A small RF detector board is shut in a metal can, and this part closes the back of it.

- The board is 44 x 44 mm and 1.6 mm thick. Its bare earth rim lies outside a 38 mm circle and must be pressed all round.
- Inside that circle, solder joints stand up to 2.5 mm high.
- The can's M3 threads lie beyond the board, on a 35 mm square about its centre.
- An insulated conductor, 10 mm over its PTFE tube, passes through the centre at up to 1.1 kV peak. The tube needs centring within 0.2 mm.
- A live strap crosses 16.4 mm behind the board. Keep about 8 mm of air to it, screw heads of 2.4 mm included.
- It stands in clean-room air, near strong 13.56 MHz fields.
- Make 600 a year, two for each product.

The rim has to press evenly on the board, so I mill the lid from 6061-T6 and don't fold it from sheet. It is 44 mm square with 3 mm corner radii and 6 mm thick.

A round pocket, 38 mm across and 3 mm deep, clears the solder joints by 0.5 mm. It leaves a flat face that meets the board's earth rim, 3 mm wide at its narrowest. The floor behind it is also 3 mm. A round pocket suits the cutter and has no tight corners.

The centre hole is 10.2 mm, so the PTFE tube has 0.1 mm all round and stays centred. Four 3.4 mm holes on the 35 mm square pass the screws outside the pocket.

At 6 mm thick with 2.4 mm screw heads, it leaves 8.0 mm to the live strap. A conversion coat keeps the rim conductive.

The model, in FreeCAD:

```python
"""Detector lid."""

import FreeCAD as App
import Part
from FreeCAD import Vector

CLEAR = {2: 2.4, 2.5: 2.9, 3: 3.4, 4: 4.5, 5: 5.5, 6: 6.6}
DETECTOR = 44
DETECTOR_BORE = 38
DETECTOR_PITCH = 35
DETECTOR_EYE = 10.2
LID = 6
LID_POCKET = 3


def square(pitch):
    return [(x * pitch / 2, y * pitch / 2) for x in (-1, 1) for y in (-1, 1)]


def disc(diameter, bottom, top, at=(0, 0)):
    x, y = at
    return Part.makeCylinder(diameter / 2, top - bottom, Vector(x, y, bottom))


lid = Part.makeBox(DETECTOR, DETECTOR, LID, Vector(-DETECTOR / 2, -DETECTOR / 2, -LID))
lid = lid.makeFillet(3, [e for e in lid.Edges if e.BoundBox.ZLength > LID / 2])
lid = lid.cut(disc(DETECTOR_BORE, -LID_POCKET, 0))
lid = lid.cut(disc(DETECTOR_EYE, -LID, 0))
for at in square(DETECTOR_PITCH):
    lid = lid.cut(disc(CLEAR[3], -LID, 0, at))

result = lid
Part.show(result)
```
